Seal wanted for the joint between the two halves of a drone's motor pod. The motor's fan must draw its air through a filter elsewhere, not through this seam, and rain must stay out.

Measured from the motor's axis, the joint faces are flat rims, 74 mm outside and 2.4 mm wide. They run on along both sides of a 25 mm arm tube as straight lands, 12.5 to 14.7 mm from the tube's axis, out to 80 mm. Opposite the tube a lamp lens interrupts the rim for 36 mm. Screws pull the halves to a gap of 1 mm. None of them passes through the rim or the lands.

Suction is slight. Pods are opened now and then for repair. There are eight pods a drone and 5,000 drones a year.

The lens and the tube's open end split the seam into two mirror-image runs. So the seal is one strip used twice, turned over for the other side: sixteen a drone, 80,000 a year, from one die.

Closed-cell foam passes no air or water and needs little force, which suits thin rims. At 1.5 mm thick it is squeezed by a third in the 1 mm gap.

The strip follows the faces: 2.4 mm wide round the rim, then 2.2 mm along the tube's land. It starts 17.8 mm from the centreline, 0.2 mm inside the lens's edge, so it presses on the lens and leaves no leak there. At the other end it stops 0.4 mm short of the land's end.

Being flat and of one thickness, it is cut from sheet on a steel-rule die. It is bonded to one half, so it stays put when the pod is opened.

CAD program (build123d, mm):

```python
"""Pod gasket. One of two strips, from the lens to the collar's end."""

from build123d import *

CUT = Mode.SUBTRACT
BRANCH_D = 25
POD_D = 74
POD_WALL = 2.4
SEAM_FOAM = 1.5
POD_COLLAR = -80
POD_COLLAR_D = 29.4
LENS_W = 36


def span(x0, x1, y0, y1):
    return [(x0, y0), (x1, y0), (x1, y1), (x0, y1)]


with BuildPart() as gasket:
    with BuildSketch():
        Circle(POD_D / 2)
        Polygon(*span(POD_COLLAR + 0.4, 0, 0, POD_COLLAR_D / 2), align=None)
        Circle(POD_D / 2 - POD_WALL, mode=CUT)
        Polygon(*span(POD_COLLAR, 0, -POD_D, BRANCH_D / 2), align=None, mode=CUT)
        Polygon(*span(0, POD_D, -POD_D, LENS_W / 2 - 0.2), align=None, mode=CUT)
    extrude(amount=SEAM_FOAM)

result = gasket.part
```
